Fingers must not get between belt and pulley at the four corners of our potting table. Design the guard that covers one such pulley from above; 240 a year.

Datum: the pulley's axis, the frame's top, and the upright side of the stainless deck, to which the guard will be joined. The axis is 18 mm below the frame's top. The pulley is 68 mm across its flanges and 24 mm wide, with its middle 21 mm out from the deck. The belt, 20 mm wide, leaves level toward the table's middle, with its back 15.3 mm above the frame's top.

A bearing block slides past 42 mm out from the deck, and the bridge passes 50 mm above the frame's top. The belt's clamp can come within 43 mm of the axis on the table side. On the other side a cover ends 40 mm from the axis. The deck's side is flat up to 25 mm above the frame's top. The pulley runs in a 36 mm gap between the frame's side tube and the deck. The gap is open below, and 11 mm of it stays free between belt and deck. The deck's side ends 1 mm above the frame's top, and the space under the deck is open to the gap. Two of the four pulleys are driven, and have a hub 34 mm across on the side toward the deck; the other two are idlers on sliders, which stand 7 mm out from the deck's side, below the frame's top. Glue drips here.

Only the top of the pulley stands above the frame, so a small hood with four walls covers it from above. It is 40 mm wide, which leaves 2 mm to the bearing block, and 78 mm long, from 38 mm behind the axis to 40 mm before it. That stays 3 mm clear of the clamp at its worst and 2 mm clear of the cover.

The belt needs one opening, in the end wall. A window of 28 × 9 mm leaves 3.5 mm above the belt's back and 3 to 5 mm beside it, too little for a finger, and the belt meets the pulley 40 mm further in.

But the hood is open below, and four short walls wouldn't keep fingers out. One that slips down the 11 mm between belt and deck could pass under a short end wall to where belt and pulley meet, some 40 mm on; ISO 13857 asks for 100 mm behind such a gap. So the end wall with the window reaches 45 mm further down than the others, to 5 mm above the belt's lower run. This added length starts 2 mm from the side tube. It stands 4.8 mm clear of the pulley, so an idler can be slackened by 4 mm. At the idlers it is 25 mm wide, which leaves 2 mm to the slider. At the driven pulleys it is 31 mm wide, but there a finger could still get round it under the deck. So its edge on that side is also folded back 20 mm along the pulley, to 3 mm from the hub. From there on the pulley's own flange leaves less than 4 mm below the belt.

That makes two forms, each in a left and a right hand, and 60 a year of each of the four. The program builds the guard of a driven pulley, or that of an idler with DRIVEN set to False. The other hand is the same blank, turned over before it is bent.

The hood is 1.2 mm 304 stainless, like the deck, so the two weld well and need no paint under the drips. It is laser-cut and bent with 24 mm walls that, but for the long end wall, end 3 mm above the frame. Its top is 27 mm up, well under the bridge.

CAD program (CadQuery, mm):

```python
"""Nip guard. Hood over a belt pulley, welded to the deck's side; the belt enters by a window too close for a finger.
Drawn lying: its top faces -y, its length runs along z toward the table's middle, the deck's side is at x = 20, and the pulley's axis is at y = 45, z = 38.
The other hand is its mirror image"""

import math
import cadquery as cq

DECK_T = 1.2
BELT_PITCH = 5
BELT_T = 2
Y_TEETH = 40
DRIVE_Z = 732
NIP_GUARD = (40, 78, 24)
NIP_GUARD_TOP = 777
NIP_WINDOW = (28, 9)
DRIVEN = True  # False for an idler, whose slider stands where the fold would be
APRON_X = (-14, 17 if DRIVEN else 11)  # the end wall's added length, from beside the side tube to beside the deck or the slider
APRON_DEEP = 45
APRON_FOLD = 20


def pan(wide, high, deep, t):
    """A sheet facing -y with all four edges folded back; it stands on z = 0."""
    bend = 2 * t
    sides = (
        cq.Workplane(origin=(0, 0, bend))
        .box(wide, deep, high - 2 * bend, centered=(True, False, False))
        .edges("|Z and <Y").fillet(bend)
        .faces(">Y or <Z or >Z").shell(-t)
    )
    ends = (
        cq.Workplane()
        .box(wide - 2 * bend, deep, high, centered=(True, False, False))
        .edges("|X and <Y").fillet(bend)
        .faces(">Y or <X or >X").shell(-t)
    )
    return sides.union(ends)


def tip_radius(teeth):
    """Outside radius of an HTD 5M pulley."""
    return round(teeth * BELT_PITCH / math.pi - 1.14, 1) / 2


BELT_TOP = DRIVE_Z + tip_radius(Y_TEETH) + BELT_T

long, belt = NIP_GUARD[1], NIP_GUARD_TOP - BELT_TOP + BELT_T / 2
window = (
    cq.Workplane(origin=(0, belt, long - DECK_T))
    .box(*NIP_WINDOW, DECK_T, centered=(True, True, False))
)
part = pan(*NIP_GUARD, DECK_T).cut(window)

# The end wall goes on down to the belt's lower run; at a driven pulley its edge is folded back toward the hub, with a relief above the bend
(tube_side, deck_side), top = APRON_X, NIP_GUARD[2]
apron_end = deck_side - 3 if DRIVEN else deck_side
part = part.union(
    cq.Workplane(origin=(tube_side, top, long - DECK_T))
    .box(apron_end - tube_side, APRON_DEEP, DECK_T, centered=False)
)
if DRIVEN:
    fold = (
        cq.Workplane(origin=(0, top + 2, long - APRON_FOLD))
        .box(deck_side, APRON_DEEP - 2, APRON_FOLD, centered=False)
        .edges(">X and >Z").fillet(2 * DECK_T)
        .faces("<X or <Z or <Y or >Y").shell(-DECK_T)
    )
    part = part.union(fold)

result = part
```
